- One half of a crossed foot under a 190 g tabletop toy with four such feet; 120,000 pieces a year.
- Heights are from the table, widths from the foot's centreline.
- Above: a 2.5 mm base plate, underside at 12 mm, with a cross-shaped opening of two 18.2 × 2.7 mm slots.
- Crossing it at right angles: a 2.5 mm plate, notched from below up to 13 mm, which drops on from above.
- Below: a 4 mm foam pad, 34 mm square, set diagonally and bowed upward to 7.5 mm at its crown. It has to stay put without glue.
- The foot must not slide or rock while a child pulls back a 12 N spring on the toy.
- A child fits it by hand and can remove it.

The load is small, so the foot needs spread more than strength. I laser-cut it from 2.5 mm MDF.

The sides slope out at 45° to about 53 mm overall. The plate stands on two toes, each touching the table from 21 to 25 mm off centre, so it doesn't rock on its middle. Between them an arch rises to 7.5 mm. The pad bows up under it, and its corners wedge against the toes' inner faces.

A 2.7 mm slot, open at the top, runs down to 13 mm and takes the crossing plate. It leaves 5.5 mm of board above the arch.

The 18 mm tab passes the base, then has 0.8 mm notches for a rubber ring and a 3 mm head. One ring round the crossed tabs holds both plates, with their shoulders up against the base.

The feet alone don't keep the toy still while the spring is pulled back. Its 190 g presses on the table with 0.19 × 9.81 = 1.9 N, so even at a friction of 1 all four feet together hold 1.9 N against 12 N, and no change to this plate makes up the other 10 N. So the child's other hand holds the part of the toy that the spring is hooked to, from behind: it takes the whole 12 N, and the pull never reaches the feet. I'm asking the writer of the kit's instructions to show both hands at the step where the spring is pulled back.

The part in FreeCAD (millimetres):

```python
"""Lower foot plate."""

import FreeCAD as App
import Part
from FreeCAD import Vector

THIN = 2.5
PLAY = 0.2  # a slot is this much larger than its tab
RING_HIGH = 2.0
NOTCH, TAB_ROUND = 0.8, 1.5
BASE_TOP = 14.5
BASE_UNDER = BASE_TOP - THIN
FOOT_REACH, FOOT_SHOULDER, FOOT_TOE, FOOT_ARCH, FOOT_LAP = 28.0, 17.5, 20.5, 7.5, 13.0
FOOT_TAB_WIDE, FOOT_TAB_HEAD = 18.0, 3.0
ARCH_R = 68.0


def outline(*corners):
    """A polygon plate; a third number rounds that corner."""
    points = [Vector(c[0], c[1], -THIN / 2) for c in corners]
    shape = Part.Face(Part.makePolygon(points + points[:1])).extrude(Vector(0, 0, THIN))
    for x, y, radius in (c for c in corners if len(c) == 3):
        edges = [e for e in shape.Edges if e.CenterOfMass.distanceToPoint(Vector(x, y, 0)) < 1e-4]
        shape = shape.makeFillet(radius, edges)
    return shape


def about_y(*half):
    return outline(*half, *[(-c[0], *c[1:]) for c in reversed(half) if c[0]])


def make_tab(wide, head):
    """A tab with a notch on each edge for its ring."""
    half, neck, low = wide / 2, wide / 2 - NOTCH, THIN
    high, tip = low + RING_HIGH, low + RING_HIGH + head
    return about_y((half, -1), (half, low), (neck, low), (neck, high), (half, high), (half, tip, TAB_ROUND))


def foot_blank():
    blank = about_y((FOOT_REACH + 1.5, 0, 2), (FOOT_SHOULDER, BASE_UNDER, 2))
    tab = make_tab(FOOT_TAB_WIDE, FOOT_TAB_HEAD).translated(Vector(0, BASE_UNDER, 0))
    blank = blank.fuse(tab).removeSplitter()
    arch = Part.makeCylinder(ARCH_R, THIN, Vector(0, FOOT_ARCH - ARCH_R, -THIN / 2))
    arch = arch.common(about_y((FOOT_TOE + 0.8, -1), (FOOT_TOE, 1), (FOOT_TOE, FOOT_ARCH + 1)))
    return blank.cut(arch)


slot = Part.makeBox(THIN + PLAY, FOOT_LAP, THIN, Vector(-(THIN + PLAY) / 2, FOOT_LAP, -THIN / 2))
plate = foot_blank().cut(slot).removeSplitter()

result = plate
Part.show(result)
```
